Two bellows sections on a therapy glove have to be joined end to end so that air passes from one to the next.

- Each section ends in a soft TPU neck: 7.6 mm bore, 9 mm outside, 7.5 mm long.
- Datum: the middle of the joint, X along the air path. The neck ends stop at x = ±0.5 mm.
- The necks are held from outside by 2 mm walls between x = 6 and 8 mm on both sides. They must not collapse there.
- Between those walls there is room 13 mm across.
- Pressure is +105 kPa or -55 kPa. Pressure tries to push a neck off with about 5 N.
- It is fitted by hand, and a leaking section must come off again without damage to the other.
- Quantity: 180,000 a year.

A push fit seals without glue and can be undone. Both halves are alike, so the nipple can't be fitted the wrong way round.

Each half is 7.7 mm across in the 7.6 mm bore, with a barb of 8.1 mm that stretches the neck by about 7%. The barb's steep face looks toward the middle, against the pull of the neck. The tip narrows to 7.1 mm to start by hand. A collar, 9.5 mm across and 1 mm wide, stops both necks where they should end.

The halves reach to x = ±7.5 mm. Before the tip narrows, they support the necks over 1 mm of each 2 mm wall.

The 5 mm bore leaves about 1.3 mm of wall. It widens slightly toward both ends, so that a core pin can be drawn from each. The outside is split along the axis. ABS keeps its shape under the neck's squeeze.

CAD program (OpenSCAD, mm):

```openscad
// Link nipple.

$fn = 96;
eps = 0.01;

root_r = 0.5;
neck_l = 7.5;
spigot_d = 7.7;
collar_d = 9.5;
collar_l = 1;
link_bore = 5;

// The corners of a nipple's half that goes into a bellows' neck, as (x, diameter).
spigot = [
    [collar_l / 2, collar_d],
    [collar_l / 2, spigot_d],
    [3.5, spigot_d],
    [3.5, spigot_d + 0.4],
    [4, spigot_d + 0.4],
    [5.5, spigot_d],
    [neck_l - 0.5, spigot_d],
    [neck_l, spigot_d - 0.6]
];

function reversed(profile) =
    [for (i = [len(profile) - 1 : -1 : 0]) [-profile[i][0], profile[i][1]]];

function unit(v) = v / norm(v);

// The arc that rounds corner c, entered along u and left along v.
function root_arc(c, u, v, r) =
    let (steps = $fn / 4)
    [for (i = [0 : steps])
        let (a = 90 * i / steps)
        c + r * (sin(a) - 1) * u + r * (1 - cos(a)) * v];

// The corners, with the square inside ones rounded by root, or as far as their step allows.
function rounded(corners, root) =
    [for (i = [0 : len(corners) - 1])
        let (
            inner = i > 0 && i < len(corners) - 1,
            before = inner ? corners[i] - corners[i - 1] : [1, 0],
            after = inner ? corners[i + 1] - corners[i] : [1, 0],
            u = unit(before),
            v = unit(after),
            step = min(norm(before), norm(after))
        )
        each (root > 0 && cross(u, v) > 0.9
            ? root_arc(corners[i], u, v, min(root, 0.8 * step))
            : [corners[i]])];

// A solid about X from its (x, diameter) corners.
module turned(profile, root = 0) {
    corners = rounded([for (p = profile) [p[0], p[1] / 2]], root);
    rotate([0, 90, 0])
        rotate_extrude()
            polygon(concat(
                [[0, profile[0][0]]],
                [for (c = corners) [c[1], c[0]]],
                [[0, profile[len(profile) - 1][0]]]
            ));
}

module link_bore(reach) {
    turned([
        [-reach, link_bore + reach / 50],
        [0, link_bore],
        [reach, link_bore + reach / 50]
    ]);
}

difference() {
    turned(concat(reversed(spigot), spigot), root_r);
    link_bore(2 * neck_l);
}
```
